Inside a drone's motor housing, one part must carry an outrunner motor and cool its speed controller. With the motor's axis as datum and x running outward along the arm, the motor has four M3 threads on a 25 mm circle, at 45 degrees to the arm. The housing offers M2.5 threads at (34, 0), (-29.5, 17) and (-29.5, -17) mm, level with the motor's foot. Housing bosses of 8 mm, which their draft widens to 8.3 mm at the motor's foot, stand at (31, ±18) and (-24, ±27). There is room for 34 mm to each side and 40 mm forward. The controller, 27 x 13 mm, sits behind the motor at (-6, 18.4), and three 2.5 mm phase leads with a 12 x 5.2 mm plug must pass from it to the motor near (19, -3). Cooling air flows through into the motor. Thrust is 22.5 N, torque 0.5 N m, top speed 7,000 rpm; 3,000 are needed a year.

The part has to be stiff and conduct heat, and every interface lies in one plane. A flat laser-cut plate of 6061 does both, with no forming. It is anodised.

At 2.5 mm thick, a 54 mm disc backs most of the motor's foot and gives the controller a metal face to stick to. Wide webs run tangentially from the disc to three 8 mm ears at the housing's threads; narrow arms would let the motor rock. I estimate its rocking frequency at 290 Hz or more, against 117 Hz at top speed, still to be tested.

The disc's 27 mm radius stays clear of the housing bosses, whose near sides lie about 32 mm from the axis. The webs come much closer: they pass the two rear bosses by about 0.4 mm. The screws' play in their holes can take 0.15 mm of that, which leaves nearly 0.3 mm for errors in moulding and cutting. An 11 x 13 mm window passes the phase leads. Two more, 8 x 16 and 16 x 6 mm, let air through, and there is a 10 mm hole in the centre. Holes are 3.4 mm for the motor's screws and 2.8 for the housing's.

The part in build123d (millimetres):

```python
"""Motor plate. It also takes the heat of the speed controller on its back.

The back lies on z = 0, the motor stands on z = 2.5.
"""

import math
from build123d import *

STOUT = 2.5  # the plate's thickness
CLEAR = {2.5: 2.8, 3: 3.4}  # clearance holes
PLATE_BOLTS = [(34, 0), (-29.5, 17), (-29.5, -17)]
MOTOR_PLATE_D, MOTOR_PLATE_EYE, MOTOR_PLATE_EAR = 54, 10, 8
LEAD_WINDOW = (19, -3, 11, 13)  # for the phase leads and their plug: x, y, length, width
AIR_WINDOWS = [(-20.5, 0, 8, 16), (0, -19.5, 16, 6)]
MOTOR_BOLT_CIRCLE = 25  # four M3


def polar(radius, degrees, across=0):
    """The place that lies radius along a direction and across to its left."""
    c, s = math.cos(math.radians(degrees)), math.sin(math.radians(degrees))
    return (radius * c - across * s, radius * s + across * c)


def shifted(place, by):
    return (place[0] + by[0], place[1] + by[1])


MOTOR_BOLTS = [polar(MOTOR_BOLT_CIRCLE / 2, 45 + 90 * k) for k in range(4)]

radius, ear = MOTOR_PLATE_D / 2, MOTOR_PLATE_EAR / 2
tangents = []
for x, y in PLATE_BOLTS:
    way, spread = math.degrees(math.atan2(y, x)), math.degrees(math.acos((radius - ear) / math.hypot(x, y)))
    turns = (way - spread, way + spread) if y == 0 else sorted((math.copysign(180, y), way - math.copysign(spread, y)))
    tangents.append([(0, 0), polar(radius, turns[0]), *(shifted((x, y), polar(ear, turn)) for turn in turns), polar(radius, turns[1])])
with BuildPart() as plate:
    with BuildSketch():
        Circle(radius)
        for corners in tangents:
            Polygon(*corners, align=None)
        Polygon((0, 0), *(shifted(bolt, (-ear, 0)) for bolt in PLATE_BOLTS[1:]), align=None)
        with Locations(PLATE_BOLTS):
            Circle(ear)
        Circle(MOTOR_PLATE_EYE / 2, mode=Mode.SUBTRACT)
        for x, y, length, width in (LEAD_WINDOW, *AIR_WINDOWS):
            with Locations((x, y)):
                RectangleRounded(length, width, 2.5, mode=Mode.SUBTRACT)
    extrude(amount=STOUT)
    with Locations(MOTOR_BOLTS):
        Hole(CLEAR[3] / 2)
    with Locations(PLATE_BOLTS):
        Hole(CLEAR[2.5] / 2)

result = plate.part
```
